- Holds a robot's power units, wired on the bench, and slides into its pedestal from the rear.
- Datum: x forward from the pedestal's axis; height from the lower rail's floor.
- Rails: 7 mm wide channels, floors 401.5 apart, x = −80 to 80.
- One rear post, beside the tray: M5 threads at heights 22 and 378, 23 mm to the outer side of the tray's plane; their heads end at x = −86.
- Units (width × height, M4 pattern): supply 127 × 295 (60 × 240); two contactors 45 × 58 (40 upright); fuse block 32 × 80 (50 upright); regulator 70 × 50 (50 across); mains block 32 × 36 (20 upright). Together 2.9 kg.
- The arm's 4.5 mm harness is tied here, and an M4 earth stud is needed.
- Room: x = ±130.
- 150 a year.

A flat web in two rails needs only a sheet. Galvanised DX51D, 2 mm thick, carries 2.9 kg, slides in the 7 mm channels and needs no paint, so the earth stud finds bare metal. At 400 high it has 1.5 mm of play between the rails.

Two ears, 44 high, are bent at the rear edge to lie against the post's threads. Their Ø6.5 holes give the M5 screws room for a welded frame's errors. Between the ears the web runs on to x = −126, close to the door. This tab has a 70 × 24 slot to pull by, and brings fuse block and mains block within reach. Reliefs of 5 mm separate it from the bends.

The tall supply fills the front, with the regulator above it and the contactors behind. At the tab's upper edge two notches leave a waisted tongue, from which the harness's tie can't slip.

The part in CadQuery (millimetres):

```python
"""Supply tray, drawn lying: x is forward, y is the height, and z points from the web's outer face to the pedestal's middle."""

import cadquery as cq

TONGUE_W = 5
TONGUE_WAIST = 3
TONGUE_GAP = 2.8
TONGUE_HEAD = 1.5
CLEAR = {3: 3.4, 4: 4.5, 5: 5.5, 6: 6.6, 8: 9, 10: 11}  # ISO 273 medium
POST_W = 40
POST_AT = (65, 72)
TRAY_H = 400
TRAY_T = 2
TRAY_FRONT = 104
TRAY_ASIDE = 49
TRAY_FLANGE = 31
TRAY_SCREWS = (22, 378)
TRAY_CORNER = 5
TRAY_PLAY = 6.5
RIVET_HEAD = 1
TRAY_EAR, TRAY_TAB, TRAY_RELIEF, TRAY_GRIP = 44, 126, 5, ((-104, 190), 70, 24)  # between the ears the web goes on to the door, with a slot for the fingers


def mirrored(x, y):
    return [(x, y), (-x, y), (-x, -y), (x, -y)]


TONGUE_TOP = TONGUE_GAP / 2 + TONGUE_HEAD  # beyond the tie's middle


def tongue(length):
    """A tongue along y, with a waist that a cable tie can't slip from."""
    notches = (
        cq.Workplane("XY")
        .pushPoints([(side * TONGUE_W / 2, length - TONGUE_TOP) for side in (1, -1)])
        .rect(TONGUE_W - TONGUE_WAIST, TONGUE_GAP)
        .extrude(TRAY_T)
    )
    return cq.Workplane("XY").center(0, length / 2).rect(TONGUE_W, length).extrude(TRAY_T).cut(notches)


UNITS = {"Controller": ((180, 245, 45), (60, 100), 4, 6), "Lighting supply": ((97, 99, 30), (38, 37), 3, 4), "Light dimmer": ((60, 40, 22), (20, 0), 4, 6),
         "Drive supply": ((127, 295, 41), (30, 120), 4, 6), "Contactor": ((45, 58, 57), (0, 20), 4, 6), "Fuse block": ((32, 80, 30), (0, 25), 4, 6),
         "Braking regulator": ((70, 50, 25), (25, 0), 4, 6), "Mains block": ((32, 36, 30), (0, 10), 4, 6)}
BLOCKS_X = -98
ON_TRAY = {"Controller tray": (-1, (("Controller", (12, 134.5)), ("Lighting supply", (52, 338)), ("Light dimmer", (-50, 340)))),
           "Supply tray": (1, (("Drive supply", (38, 159.5)), ("Contactor", (-55, 292)), ("Contactor", (-55, 360)), ("Fuse block", (BLOCKS_X, 265)),
                               ("Braking regulator", (66, 363)), ("Mains block", (BLOCKS_X, 111))))}
TAB_TOP, TRAY_TONGUE = TRAY_H - TRAY_EAR - TRAY_RELIEF, 8  # the arm's harness is tied to a tongue between two slots in the supply tray's tab
TRAY_REAR, TRAY_EARTH = POST_AT[0] + POST_W / 2 + RIVET_HEAD, (-118, 332)
FLANGE_HOLE = POST_AT[1] - TRAY_ASIDE  # from the web's back


def unit_screws(name):
    return list(dict.fromkeys(mirrored(*UNITS[name][1])))


def tray_holes(name):
    """The holes in a tray's web, each (x, y, diameter)."""
    hand, units = ON_TRAY[name]
    holes = [(hand * at[0] + x, at[1] + y, CLEAR[UNITS[unit][2]]) for unit, at in units for x, y in unit_screws(unit)]
    return [*holes, (hand * TRAY_EARTH[0], TRAY_EARTH[1], CLEAR[4])]


def tray_screws(name):
    """Places on the ears' outer faces, with z toward the door."""
    hand = ON_TRAY[name][0]
    return [cq.Plane(origin=(-hand * (TRAY_REAR + TRAY_T), y, -FLANGE_HOLE), xDir=(0, 1, 0), normal=(-hand, 0, 0)) for y in TRAY_SCREWS]


def tray_web(name, ear_end):
    """A tray's web and tab, with the ears running straight back to that distance."""
    hand, (grip, long, wide), tab = ON_TRAY[name][0], TRAY_GRIP, TRAY_EAR + TRAY_RELIEF
    neck = TRAY_REAR - 2 * TRAY_T
    outline = [
        (TRAY_FRONT, 0), (-ear_end, 0), (-ear_end, TRAY_EAR), (-neck, TRAY_EAR), (-neck, tab), (-TRAY_TAB, tab),
        (-TRAY_TAB, TRAY_H - tab), (-neck, TRAY_H - tab), (-neck, TRAY_H - TRAY_EAR), (-ear_end, TRAY_H - TRAY_EAR),
        (-ear_end, TRAY_H), (TRAY_FRONT, TRAY_H),
    ]
    web = (
        cq.Workplane("XY")
        .polyline([(hand * x, y) for x, y in outline])
        .close()
        .extrude(TRAY_T)
        .edges("|Z and (>X or <X)")
        .fillet(TRAY_CORNER)
    )
    if name == "Supply tray":
        gap = cq.Workplane("XY").center(BLOCKS_X, TAB_TOP - TRAY_TONGUE / 2).rect(3 * TONGUE_W, TRAY_TONGUE).extrude(TRAY_T)
        web = web.cut(gap).union(tongue(TRAY_TONGUE).translate((BLOCKS_X, TAB_TOP - TRAY_TONGUE, 0)))
    web = web.cut(cq.Workplane("XY").center(hand * grip[0], grip[1]).slot2D(long, wide, 90).extrude(TRAY_T))
    for x, y, d in tray_holes(name):
        web = web.cut(cq.Workplane("XY").center(x, y).circle(d / 2).extrude(TRAY_T))
    return web


name = "Supply tray"

hand, bend = ON_TRAY[name][0], TRAY_REAR - TRAY_T
part = tray_web(name, bend)
for y in (0, TRAY_H - TRAY_EAR):
    ear = (
        cq.Workplane("XZ", origin=(0, y, 0))
        .moveTo(-hand * (bend - 1), 0)
        .lineTo(-hand * bend, 0)
        .tangentArcPoint((-hand * TRAY_REAR, -TRAY_T), relative=False)
        .lineTo(-hand * TRAY_REAR, -TRAY_FLANGE)
        .lineTo(-hand * (TRAY_REAR + TRAY_T), -TRAY_FLANGE)
        .lineTo(-hand * (TRAY_REAR + TRAY_T), -TRAY_T)
        .tangentArcPoint((-hand * bend, TRAY_T), relative=False)
        .lineTo(-hand * (bend - 1), TRAY_T)
        .close()
        .extrude(-TRAY_EAR)
    )
    part = part.union(ear)
part = part.edges("|X").edges("<Z").fillet(TRAY_CORNER)
for place in tray_screws(name):
    part = part.cut(cq.Workplane(place).circle(TRAY_PLAY / 2).extrude(-TRAY_T))

result = part
```
